A robot's boom turns on a fixed 50 mm pin, and this hub, which crosses the boom's steel box (160 mm wide), holds the bearings. From its middle plane, the fork that carries the pin has its inner faces at ±88 mm; in between go two opposed taper roller bearings 32010 (80 mm outside, 20 wide), as far apart as they will fit, each with a seal of 60 × 80 × 8 outside it that runs on a 60 mm sleeve round the pin, and an M6 grease nipple must feed both. Loads reach an estimated 30 kN across the pin, with side moments from the swinging arm, in dust; each robot has four such pivots, which makes 480 hubs a year.

I turn the hub from thick S235 tube, because it must weld to the box. It is 108 mm outside and 170 long, so it stands 5 mm proud of the box on each side for the weld and stays 3 mm off the fork.

Each end has an 80 mm seat, 30 mm deep: 20 for the bearing and 10 for the seal. The bearings' shoulders then lie 110 mm apart, which is what resists the side moments. Between the seats the bore narrows to 72 mm, a 4 mm shoulder for each cup to press against. The wall is 14 mm at the seats.

Welding would pull finished seats out of round, so they are bored in the welded boom, 0.04 mm under the cups' size for a press fit. An M6 thread at mid-length opens into the space between the bearings, so one nipple feeds both and the spent grease leaves past the seals.

CAD program (build123d, mm):

```python
"""Boom hub."""

from build123d import *

X, Y, Z = Vector(1, 0, 0), Vector(0, 1, 0), Vector(0, 0, 1)
HIGH = (Align.CENTER, Align.CENTER, Align.MAX)
TIGHT = 0.04
PORT_DEEP = 7
CUP = 80
CONE_T = 20
SEAL_ROOM = 10
HUB_D = 108
HUB_SHOULDER = 72
LONG_HUB = 85


def frame(at, z=Z, x=None):
    """A place whose z axis points along z."""
    z = Vector(z)
    return Plane(origin=at, x_dir=x if x is not None else (Y if abs(z.normalized().X) > 0.9 else X - z * z.X / z.dot(z)), z_dir=z).location


HUB_PORT = frame((HUB_D / 2, 0, 0), X)


def holes(points, d, depth, face=0):
    """Holes that go down from a face: a height, or a place whose z points out of the metal."""
    face = Pos(0, 0, face) if isinstance(face, (int, float)) else face
    with Locations(*[face * Pos(*p) for p in points]):
        Cylinder(d / 2, depth, align=HIGH, mode=Mode.SUBTRACT)


def turned(*corners):
    """Half section of a round piece, from (diameter, z) corners; a third number chamfers that corner."""
    points = []
    for before, (d, z, *edge), after in zip(corners[-1:] + corners[:-1], corners, corners[1:] + corners[:1]):
        here = Vector(d / 2, z)
        points += [here + (Vector(p[0] / 2, p[1]) - here).normalized() * edge[0] for p in (before, after)] if edge else [here]
    with BuildSketch(Plane.XZ) as section:
        with BuildLine():
            Polyline(*points, close=True)
        make_face()
    return section.sketch


half = LONG_HUB

d, seat = CUP - TIGHT, half - SEAL_ROOM - CONE_T
with BuildPart() as hub:
    revolve(turned((d, -half, 1), (HUB_D, -half, 1), (HUB_D, half, 1), (d, half, 1), (d, seat), (HUB_SHOULDER, seat), (HUB_SHOULDER, -seat), (d, -seat)), Axis.Z)
    holes([(0, 0)], 6, PORT_DEEP, HUB_PORT)
    holes([(0, 0)], 5, HUB_D / 2, HUB_PORT)

result = hub.part
```
